Please draw the blank for the plate that carries a robot's type and serial number; the marking is added later by others. It sits on the painted aluminium lower arm, on a flat raised pad whose top is 51 × 55 mm with small rounded corners. The pad stands 2 mm proud of the arm. Nothing may overhang the pad, as cleaning cloths catch on edges.

The arm swings at up to 180° a second, the plate carries no load, and we don't want holes in the casting, which is hollow behind. It should stay legible for the life of the machine in an indoor public building. Quantity: 600 a year.

With no holes allowed, the plate is bonded on with adhesive film, which wants a flat blank that keeps its shape. I use 1.5 mm aluminium 5052. It weighs 49 × 53 × 1.5 mm × 2.7 g/cm³ = 10.5 g, so swinging does not trouble the film.

The blank is 49 × 53 mm with 2 mm corners. That leaves 1 mm of pad showing all round, enough to place it by eye without an overhang. The rounded corners also give a cloth nothing to lift.

It is laser-cut, then tumbled to take off the sharp edges, and anodised. The anodised skin resists cleaning and takes a lasting mark, and it needs no paint that could wear off.

CAD program (build123d, mm):

```python
"""Name plate."""

import math
from build123d import *

AXES = {"X": Plane.YZ, "Y": Plane.ZX, "Z": Plane.XY}
CENTRE = [(0, 0)]
REAM_SHORT = 0.6
ARM_PLATE = (52, 56, 2)
NAME_PLATE_T = 1.5


def on(axis, level, spot=(0, 0), way=1, turn=0):
    """The place of a piece whose z lies along an axis (against it, if way is -1)."""
    return AXES[axis].location * Pos(*spot, level) * Rot(0 if way > 0 else 180, 0, 0) * Rot(0, 0, turn)


def outline(size, spots=CENTRE, turn=0):
    """Circles of a diameter, or rectangles of (length, width, corner radius), at some spots."""
    with BuildSketch() as sketch:
        with Locations(*[Pos(*spot) * Rot(0, 0, turn) for spot in spots]):
            if not isinstance(size, tuple):
                Circle(size / 2)
            elif size[2] * 2 > min(size[:2]) - 0.1:
                SlotOverall(max(size[:2]), min(size[:2]), rotation=90 * (size[1] > size[0]))
            elif size[2]:
                RectangleRounded(*size)
            else:
                Rectangle(*size[:2])
    return sketch.sketch


def polygon(corners, radius=0):
    area = sum(a[0] * b[1] - a[1] * b[0] for a, b in zip(corners, [*corners[1:], corners[0]]))
    with BuildSketch() as sketch:
        Polygon(*(corners if area > 0 else corners[::-1]), align=None)
        if radius:
            fillet(sketch.vertices(), radius)
    return sketch.sketch


def prism(sketch, start, end, axis="Z", taper=0, edge=0):
    """A sketch extruded along an axis from start to end, with draft, and with the far edge rounded."""
    plane, way = AXES[axis].offset(start), math.copysign(1, end - start)
    faces = [face if face.normal_at().dot(plane.z_dir) * way > 0 else -face for face in (plane * sketch).faces()]
    with BuildPart() as feature:
        extrude(faces, abs(end - start), taper=taper)
        if edge:
            fillet(feature.edges().group_by(Axis(plane.origin, plane.z_dir * way))[-1], edge)
    return feature.part


def pad(sketch, start, end, axis="Z", taper=0, edge=0, mode=Mode.ADD):
    add(prism(sketch, start, end, axis, taper, edge), mode=mode)


def revolved(profile, axis="Z", spot=(0, 0)):
    """Corners (radius, height) revolved about an axis through a spot."""
    with BuildPart() as feature:
        revolve(Plane.XZ * polygon(profile), Axis.Z)
    return on(axis, 0, spot) * feature.part


def stepped(steps, chamfer=0.0, side=1):
    """Corners (radius, height) along steps; side is 1 for a shaft and -1 for a bore."""
    corners = []
    for k, (d, start, end) in enumerate(steps):
        for z, way, other in ((start, 1, k - 1), (end, -1, k + 1)):
            rise = side * (d - steps[other][0]) / 2 if 0 <= other < len(steps) else math.inf
            c = chamfer if rise > chamfer + 0.3 else 0
            corners += [(d / 2 - side * c, z), (d / 2, z + way * c)][::way] if c else [(d / 2, z)]
    return corners


def drilled_floor(cut):
    """Where the full diameter of the drill ends under a tapped or reamed hole."""
    return cut.floor + math.copysign(2 * cut.pitch if cut.kind == "tap" else REAM_SHORT, cut.floor - cut.top)


def pilot_drill(cut):
    return round(cut.size + 0.001 - (cut.pitch if cut.kind == "tap" else 0.2 if cut.size < 13 else 0.5), 1)


def machine(cuts, frame=Location()):
    """Takes the machined features off the part in hand; each seat gets its lead-in."""
    chips = []
    for cut in cuts:
        if cut.kind in ("relief", "boss"):
            chips.append(prism(outline(cut.size, cut.spots) - outline(cut.cored, cut.spots), cut.top, cut.floor, cut.axis))
        elif cut.kind in ("seat", "tap", "ream"):
            r, (depth, angle) = cut.size / 2, cut.lead_in
            if cut.kind == "seat":
                wall = [(r + depth * math.tan(math.radians(angle)), cut.top), (r, cut.top + math.copysign(depth, cut.floor - cut.top)), (r, cut.floor)]
            else:
                wall = stepped([(cut.size, cut.top, cut.floor), (pilot_drill(cut), cut.floor, drilled_floor(cut))])
            hole = revolved([(0, cut.top), *wall, (0, wall[-1][1])])
            chips += [on(cut.axis, 0, spot) * hole for spot in cut.spots]
        else:
            chips.append(prism(outline(cut.size, cut.spots, cut.turn), cut.top, cut.floor, cut.axis))
    if chips:
        add([frame * chip for chip in chips], mode=Mode.SUBTRACT)


def name_plate_flat():
    return outline((ARM_PLATE[0] - 3, ARM_PLATE[1] - 3, 2))


flat = name_plate_flat()
start = 0
end = NAME_PLATE_T
cuts = ()

with BuildPart() as part:
    pad(flat, start, end)
    machine(cuts)

result = part.part
```
